For a palm-sized remote we need the front half of the housing. Datum: the middle of its back face, x along the handset, z towards the keys.

- Back half: meets it at z = 7.75, outline 70 x 41 with fully round ends; a tongue 0.75 wide and 0.7 high stands 0.75 inside the edge. Two 1.7 x 8 screws come through it at (2.5, ±13.8), heads seated at z = 5.3.
- Board: top at z = 9.6, with holes for those screws.
- Direction key: 28 across at x = 14.5, top at z = 16. Its flange, 29.8 across, tops out at 13.55 and must be free to rise 0.3. A notch 1.4 wide at its rear stops it turning.
- Soft tail: 4.6 across, axis y = -11, z = 7.75, with a neck of 3.5 from x = 27.6 to 28.8.

Thumbs press with 20 N and the handset falls 0.75 m. 200,000 a year; at most 18 thick.

ABS is tough enough for falls and gives a clean outer face. The wall is 1.5, and the housing ends at z = 15.5 with edges rounded at 6.2 for the hand, so the key stands 0.5 proud.

The key's hole is 28.4, 0.2 clear all round. The wall's inside at z = 14 traps the flange and leaves it 0.45 to rise. A rib 1 mm wide drops into the flange's notch.

Two posts of 3.7 come down to z = 9.6 and clamp the board against the back half, so the two screws hold housing and board together. Their holes of 1.35 stop 1.2 under the outer face.

A recess 0.8 deep takes the back's tongue. A rib about 1 thick, with half a round seat, sits in the tail's neck, and the end wall has the matching half of the way out. Everything draws along z.

CAD program (FreeCAD, mm):

```python
"""Remote front."""

import math
import FreeCAD as App
import Part
from FreeCAD import Vector

WALL = 1.5
LIP_W = 0.75
DRAFT = 0.6
SLOPE = math.tan(math.radians(DRAFT))
PILOT_D = 1.35
BOSS_D = 3.7
REMOTE_L = 70
REMOTE_W = 41
REMOTE_T = 15.5
REMOTE_EDGE = 6.2
KEYS_X, SEAM_Z = (REMOTE_L - REMOTE_W) / 2, REMOTE_T / 2
PAD_D = 28
KEY_GAP = 0.2
STALK_D, STALK_Y = 4.6, -11
NECK_D = 3.5
NECK_X = 27.6
NECK_L = 1.2
HANDSET_TOP = 9.6
REMOTE_SCREWS = [(2.5, y) for y in (-13.8, 13.8)]
REMOTE_LIP = 0.7


def post(x, y, tip, root, d):
    """A round boss or core pin, d across at its tip and drafted towards its root."""
    h = abs(root - tip)
    return Part.makeCone(d / 2, d / 2 + h * SLOPE, h, Vector(x, y, tip), Vector(0, 0, root - tip))


def rod(x, y, z0, z1, d):
    return Part.makeCylinder(d / 2, abs(z1 - z0), Vector(x, y, min(z0, z1)))


def pilot(x, y, mouth, floor):
    """The cored hole for a thread-forming screw."""
    return post(x, y, floor, mouth, PILOT_D - 2 * SLOPE * abs(floor - mouth))


def rib(x0, x1, y0, y1, tip, root):
    """A rib or pocket of that size at its tip, drafted towards its root."""
    wires = []
    for z, e in [(tip, 0), (root, abs(root - tip) * SLOPE)]:
        corners = [(x0 - e, y0 - e), (x1 + e, y0 - e), (x1 + e, y1 + e), (x0 - e, y1 + e), (x0 - e, y0 - e)]
        wires.append(Part.makePolygon([Vector(x, y, z) for x, y in corners]))
    return Part.makeLoft(wires, True, True)


def oval(length, width, z):
    r = width / 2
    c = length / 2 - r
    edges = [
        Part.LineSegment(Vector(-c, -r, z), Vector(c, -r, z)).toShape(),
        Part.Arc(Vector(c, -r, z), Vector(c + r, 0, z), Vector(c, r, z)).toShape(),
        Part.LineSegment(Vector(c, r, z), Vector(-c, r, z)).toShape(),
        Part.Arc(Vector(-c, r, z), Vector(-c - r, 0, z), Vector(-c, -r, z)).toShape(),
    ]
    return Part.Face(Part.Wire(edges))


def pebble(inset):
    """The remote's body, made smaller by inset."""
    body = oval(REMOTE_L - 2 * inset, REMOTE_W - 2 * inset, inset).extrude(Vector(0, 0, REMOTE_T - 2 * inset))
    rims = [e for e in body.Edges if e.BoundBox.ZLength < 0.1]
    return body.makeFillet(REMOTE_EDGE - inset, rims)


def remote_lip(outer, inner, height):
    up = Vector(0, 0, height)
    outside = oval(REMOTE_L - 2 * outer, REMOTE_W - 2 * outer, SEAM_Z).extrude(up)
    return outside.cut(oval(REMOTE_L - 2 * inner, REMOTE_W - 2 * inner, SEAM_Z).extrude(up))


def stalk_rod(x, length, r):
    """A cylinder along the stalk's axis, from x towards +x."""
    cylinder = Part.makeCylinder(r, length)
    cylinder.Placement = App.Placement(Vector(x, STALK_Y, SEAM_Z), App.Rotation(Vector(1, 1, 1), 120))
    return cylinder


def stalk_seat():
    """The stalk's way through the wall, and its neck's through the rib."""
    neck = stalk_rod(NECK_X - 1, 4, NECK_D / 2)
    return neck.fuse(stalk_rod(NECK_X + NECK_L, 10, STALK_D / 2 + 0.03))


def stalk_rib(root):
    return rib(NECK_X + 0.1, NECK_X + NECK_L - 0.1, -REMOTE_W / 2, STALK_Y + 2.9, SEAM_Z, root)


inside = [post(x, y, HANDSET_TOP, REMOTE_T, BOSS_D) for x, y in REMOTE_SCREWS]
inside.append(stalk_rib(REMOTE_T))
inside.append(rib(KEYS_X - PAD_D / 2 - 2.4, KEYS_X - PAD_D / 2 - 0.2, -0.5, 0.5, HANDSET_TOP + 2.9, REMOTE_T))  # keys the direction ring
inside = [s.common(pebble(0.5)) for s in inside]

shell = pebble(0).cut(pebble(WALL))
shell = shell.common(Part.makeBox(REMOTE_L + 2, REMOTE_W + 2, REMOTE_T, Vector(-REMOTE_L / 2 - 1, -REMOTE_W / 2 - 1, SEAM_Z)))
shell = shell.multiFuse(inside).removeSplitter()
shell = shell.cut(remote_lip(WALL - LIP_W - 0.05, WALL + 0.1, REMOTE_LIP + 0.1))
shell = shell.cut(rod(KEYS_X, 0, REMOTE_T - WALL - 0.5, REMOTE_T, PAD_D + 2 * KEY_GAP))
shell = shell.cut(stalk_seat())
for x, y in REMOTE_SCREWS:
    shell = shell.cut(pilot(x, y, HANDSET_TOP, REMOTE_T - 1.2))

result = shell.removeSplitter()
Part.show(result)
```
